This cover closes the foot of a hollow-shaft motor and passes its heat to a flat bracket.

- Datum: bracket face, height 0; angles about the axis.
- Base above: seat at height 6, 76.6 mm register, 79 mm rim from height 5.
- Four M2.5 countersunk screws on a 71 mm circle from 60°; four M3 bracket screws pass on a 72 mm circle from 30°.
- Driver board underside at 4.8, reaching radius 36.9 at 0°, 90° and 180°.
- Three sockets at 270°: underside at 1.3, mouths at radius 36, spanning ±18.2°. Plugs enter from outside.
- Six hot transistors, undersides at 4.0, radius 24–32, angles 122–172°, cooled through a soft 1.9 mm layer.
- Turning shaft: 32.8 mm outside, 31 mm bore, ends at height 1.4. Keep coarse dust out.
- A 5.5 mm pin in the base, at 230° and height 5, sets the cover's angle.
- 1,500 a year.

Heat and a flat bearing face call for metal, so the cover is a 6061-T6 dish turned from bar, then milled and anodised.

Its wall bears on the base at height 6, right where the screws pull, while the outer rim stays 0.05 mm clear. The 76.52 mm spigot centres it with 0.08 mm of play. Screw heads sink 0.1 mm, so the bracket touches only the cover.

The floor is 1.3 mm thick. Under the transistors it rises to a 2.1 mm land, which leaves the 1.9 mm for the soft layer. Under the sockets it drops to 0.9 mm and clears them by 0.4 mm. The notch spans ±18.5°, with its back at the socket mouths, and its window walls are chamfered to let the sockets in.

The shaft end runs in a recess with 0.4 mm all round, a labyrinth without drag. The pin's seat is open upward, so the cover slides on over the fixed pin.

CAD program (FreeCAD, mm):

```python
"""Rear cover."""

import FreeCAD as App
import Part
from FreeCAD import Vector
from math import cos, radians, sin

OUTER_D = 79
BORE_D = 31
RUNNING_GAP = 0.4
SEAM_Z = 5
SEAM_EDGE = 0.1
SEAM_GAP = 0.05  # the cover bears on the face under its screws, and its rim stays clear
LEAD_IN = 0.3
NOTCH_ANGLE = 270
NOTCH_HALF = 18.5
NOTCH_R = 36
NOTCH_ROUND = 2
NOTCH_CORNER = 1.1  # the cutter's radius stays in the notch's two inner corners
PIN_ANGLE = 230
PIN_NOSE_R = 36.7  # centre of its round nose
PIN_SEAT_D = 5.6
SHAFT_END_D = 32.8
SHAFT_END_Z = 1.4
JOINT_Z = 6  # the face that board and cover are screwed to
REGISTER_D = 76.6
COVER_SPIGOT_D = REGISTER_D - 0.08
ROOM_R = 33
BAY_R = 37.3
BAY_ANGLES = (0, 90, 180)
BAY_CORNER = 2.5
COVER_FLOOR = 1.3
COVER_LAND_Z = 2.1
COVER_LIP_D = 38
LABYRINTH_D = SHAFT_END_D + 2 * RUNNING_GAP
LABYRINTH_Z = SHAFT_END_Z - RUNNING_GAP
WINDOW_LEAD_IN = 1
SILL_Z = 0.9
SILL_R = 28
MOUNT_PCD = 72  # rear flange: 4 x M3, ISO 261; screws enter 9 to 10.5 from the rear face
MOUNT_ANGLE = 30
MOUNT_CLEAR = 3.4
COVER_PCD = 71
COVER_ANGLE = 60
COVER_CLEAR = 2.9
COVER_HEAD_D = 5.6  # ISO 10642
HEAD_SUNK = 0.1
BRIDGE_ANGLES = (126, 147, 168)
PAD_HALF = 27

ORIGIN = Vector(0, 0, 0)
Z_AXIS = Vector(0, 0, 1)


def polar(radius, angle, z=0):
    return Vector(radius * cos(radians(angle)), radius * sin(radians(angle)), z)


def half_section(corners):
    """Half of a turned section, from corners (diameter, z) or (diameter, z, chamfer)."""
    sharp = [Vector(c[0] / 2, 0, c[1]) for c in corners]
    points = []
    for i, corner in enumerate(corners):
        if len(corner) == 3:
            for neighbour in (sharp[i - 1], sharp[(i + 1) % len(sharp)]):
                points.append(sharp[i] + (neighbour - sharp[i]).normalize() * corner[2])
        else:
            points.append(sharp[i])
    return Part.Face(Part.makePolygon(points + points[:1]))


def round_corners(shape, size, corners):
    """Round the upright edges that stand at corners (radius, angle)."""
    middles = [polar(radius, angle, JOINT_Z / 2) for radius, angle in corners]
    edges = [e for e in shape.Edges if any(e.CenterOfMass.distanceToPoint(m) < 0.01 for m in middles)]
    return shape.makeFillet(size, edges)


def sector(inner, outer, middle, half, corner=0):
    """Part of a ring, half degrees to each side of its middle."""
    profile = Part.makePolygon([
        Vector(inner, 0, 0), Vector(outer, 0, 0), Vector(outer, 0, JOINT_Z),
        Vector(inner, 0, JOINT_Z), Vector(inner, 0, 0)])
    shape = Part.Face(profile).revolve(ORIGIN, Z_AXIS, 2 * half)
    shape.rotate(ORIGIN, Z_AXIS, middle - half)
    if corner:
        shape = round_corners(shape, corner, [(r, middle + side * half) for r in (inner, outer) for side in (-1, 1)])
    return shape


def board_room():
    """The room round the board; the thick wall between its bays takes the screws and the side pin."""
    bays = [sector(SILL_R, BAY_R, angle, NOTCH_HALF, BAY_CORNER) for angle in BAY_ANGLES]
    return Part.makeCylinder(ROOM_R, JOINT_Z).multiFuse(bays).removeSplitter()


def cover_pocket():
    """The cover's floor, less the dust lip and the land under the thermal pad."""
    pad = BRIDGE_ANGLES[1]
    pocket = board_room().common(sector(COVER_LIP_D / 2, OUTER_D / 2, pad + 180, 180 - PAD_HALF))
    return round_corners(pocket, BAY_CORNER, [
        (COVER_LIP_D / 2, pad - PAD_HALF), (ROOM_R, pad - PAD_HALF),
        (COVER_LIP_D / 2, pad + PAD_HALF), (BAY_R, pad + PAD_HALF)])


def cover_outline():
    """The cover from below, with the notch for the plugs."""
    outline = Part.makeCylinder(OUTER_D / 2, JOINT_Z)
    outline.rotate(ORIGIN, Z_AXIS, NOTCH_ANGLE)
    outline = outline.cut(sector(NOTCH_R, OUTER_D, NOTCH_ANGLE, NOTCH_HALF))
    for radius, size in ((OUTER_D / 2, NOTCH_ROUND), (NOTCH_R, NOTCH_CORNER)):
        outline = round_corners(outline, size, [(radius, NOTCH_ANGLE + side * NOTCH_HALF) for side in (-1, 1)])
    return outline


def socket_window():
    return sector(SILL_R, OUTER_D / 2 + BAY_CORNER, NOTCH_ANGLE, NOTCH_HALF, BAY_CORNER)


def pin_seat():
    """The side pin's round-ended seat, at the pin's angle: its revolved lower half, and the slot above it."""
    r = PIN_SEAT_D / 2
    end = PIN_NOSE_R + PIN_SEAT_D
    tip = Vector(PIN_NOSE_R - r, 0, SEAM_Z)
    left = Vector(PIN_NOSE_R, r, SEAM_Z)
    right = Vector(PIN_NOSE_R, -r, SEAM_Z)
    between = Vector(PIN_NOSE_R - r * cos(radians(45)), -r * sin(radians(45)), SEAM_Z)

    nose = Part.Arc(tip, between, right).toShape()
    sides = Part.makePolygon([right, Vector(end, -r, SEAM_Z), Vector(end, 0, SEAM_Z), tip])
    half = Part.Face(Part.Wire([nose] + sides.Edges))
    lower = half.revolve(Vector(0, 0, SEAM_Z), Vector(1, 0, 0), 180)

    nose = Part.Arc(left, tip, right).toShape()
    sides = Part.makePolygon([right, Vector(end, -r, SEAM_Z), Vector(end, r, SEAM_Z), left])
    plan = Part.Face(Part.Wire([nose] + sides.Edges))
    upper = plan.extrude(Vector(0, 0, PIN_SEAT_D))

    for shape in (lower, upper):
        shape.rotate(ORIGIN, Z_AXIS, PIN_ANGLE)
    return lower, upper


rim_z = SEAM_Z - SEAM_GAP
cover = half_section([
    (BORE_D, 0, LEAD_IN), (OUTER_D, 0, LEAD_IN), (OUTER_D, rim_z, SEAM_EDGE), (COVER_SPIGOT_D, rim_z),
    (COVER_SPIGOT_D, JOINT_Z, LEAD_IN), (2 * ROOM_R, JOINT_Z), (2 * ROOM_R, COVER_LAND_Z),
    (LABYRINTH_D, COVER_LAND_Z, LEAD_IN), (LABYRINTH_D, LABYRINTH_Z), (BORE_D, LABYRINTH_Z, LEAD_IN),
]).revolve(ORIGIN, Z_AXIS, 360)
cover.rotate(ORIGIN, Z_AXIS, NOTCH_ANGLE)  # the seam of the turned faces falls in the notch
cover = cover.common(cover_outline())
for floor, outline in ((COVER_LAND_Z, board_room()), (COVER_FLOOR, cover_pocket()), (SILL_Z, socket_window())):
    cover = cover.cut(outline.translated(Vector(0, 0, floor))).removeSplitter()

# The window's walls are chamfered to pass the sockets
for side in (-1, 1):
    diamond = Part.makePolygon([
        Vector(0, WINDOW_LEAD_IN, JOINT_Z), Vector(0, 0, JOINT_Z + WINDOW_LEAD_IN),
        Vector(0, -WINDOW_LEAD_IN, JOINT_Z), Vector(0, 0, JOINT_Z - WINDOW_LEAD_IN),
        Vector(0, WINDOW_LEAD_IN, JOINT_Z)])
    bar = Part.Face(diamond).extrude(Vector(OUTER_D / 2, 0, 0))
    bar.rotate(ORIGIN, Z_AXIS, NOTCH_ANGLE + side * NOTCH_HALF)
    cover = cover.cut(bar)

for seat in pin_seat():
    cover = cover.cut(seat)

# Screw holes, countersunk at 90 degrees from below
for pcd, start, clear, sink_r in (
        (MOUNT_PCD, MOUNT_ANGLE, MOUNT_CLEAR, MOUNT_CLEAR / 2 + LEAD_IN),
        (COVER_PCD, COVER_ANGLE, COVER_CLEAR, COVER_HEAD_D / 2 + HEAD_SUNK)):
    for i in range(4):
        place = polar(pcd / 2, start + i * 90)
        cover = cover.cut(Part.makeCylinder(clear / 2, JOINT_Z, place))
        cover = cover.cut(Part.makeCone(sink_r, 0, sink_r, place))

result = cover.removeSplitter()
Part.show(result)
```
